Inside a robot's rotating camera column, one plate carries the pan drive, the post of the tilt drive and the motor driver. Datum: pan axis; x and y in the plate.
- It lies on a flat aluminium sleeve, 148 mm across, with M5 threads at (58, -12), (-48, 38) and (0, -66). The sleeve's hub, 69.96 mm, stands up through it.
- The pan worm's bracket must stand 6 mm above the sleeve's face. It has M4 screws at (±13, 56) and a 5 mm dowel at (0, 56), which puts the worm 40 mm from the axis.
- The tilt post has two M5 threads in its foot, at (-52, ±10).
- The driver has M4 ears at (±34, -48).
- The column's bore is 153 mm.

The worm pushes with up to 400 N along x, 24 mm above the bracket's foot. The room is dry. We build 120 a year.

What matters here is where the worm stands. The dowel hole sets its centre distance and the plate's thickness its height. So the 6061 blank is laser-cut with stock, faced on both sides to 6 mm, and then bored and reamed in one set-up. The 70 mm bore fits the hub with 0.04 mm of play, and the dowel hole is measured from it.

The outline is a plain 148 mm disc, the size of the seat below, with 2.5 mm of room to the column all round.

The post's screws come from below. Their heads are countersunk, since anything proud would tilt the plate on the sleeve. Bracket and driver screw into M4 threads in the plate, 6 mm deep, so no nuts are needed underneath. Anodising finishes it.

The model, in build123d:

```python
"""Motor plate."""

from build123d import *

CLEAR = {3: 3.4, 4: 4.5, 5: 5.5, 6: 6.6, 8: 9, 10: 11, 12: 13}
DOWEL_D = 5
UP = (Align.CENTER, Align.CENTER, Align.MIN)
DOWN = (Align.CENTER, Align.CENTER, Align.MAX)
FLIP = Rot(180, 0, 0)
EAR = 12
COLUMN_BORE = 154
SLEEVE_HUB_D = 70
PLATE_T = 6
PLATE_SCREWS = [(58, -12), (-48, 38), (0, -66)]
BRACKET_FOOT = 24
BRACKET_SCREWS, BRACKET_DOWEL = [(-13, 56), (13, 56)], (0, 56)  # the dowel lies on the line of centres and sets the mesh
TILT_WHEEL_X = -22
POST_X = TILT_WHEEL_X - BRACKET_FOOT
POST_T = 12
POST_SCREWS = [(POST_X - POST_T / 2, y) for y in (-10, 10)]
HEAD_DRIVER, HEAD_DRIVER_AT = (56, 22, 62), (0, -48)


def under(points, z=0):
    return [Pos(x, y, z) * FLIP for x, y in points]


def nest(*levels):
    """Every place of each list within every place of the list before it."""
    places = [Location()]
    for level in levels:
        places = [a * b for a in places for b in (level if isinstance(level, list) else [level])]
    return places


def ears(size, at=(0, 0)):
    return [(at[0] + s * (size[0] + EAR) / 2, at[1]) for s in (-1, 1)]


CENTRE = [(0, 0)]


def drill(places, d, depth):
    with Locations(*places):
        Cylinder(d / 2, depth, align=DOWN, mode=Mode.SUBTRACT)


def countersink(places, d, depth):
    """Clearance holes for ISO 10642 heads."""
    drill(places, CLEAR[d], depth)
    with Locations(*nest(places, Pos(Z=0.5))):
        Cone(d / 2, 1.12 * d + 0.5, 0.62 * d + 0.5, align=DOWN, mode=Mode.SUBTRACT)


with BuildPart() as plate:
    Cylinder(COLUMN_BORE / 2 - 3, PLATE_T, align=UP)
    drill(under(CENTRE), SLEEVE_HUB_D, PLATE_T)
    drill(under(PLATE_SCREWS), CLEAR[5], PLATE_T)
    drill(under(ears(HEAD_DRIVER, HEAD_DRIVER_AT) + BRACKET_SCREWS), 4, PLATE_T)
    drill(under([BRACKET_DOWEL]), DOWEL_D, PLATE_T)
    countersink(under(POST_SCREWS), 5, PLATE_T)

result = plate.part
```
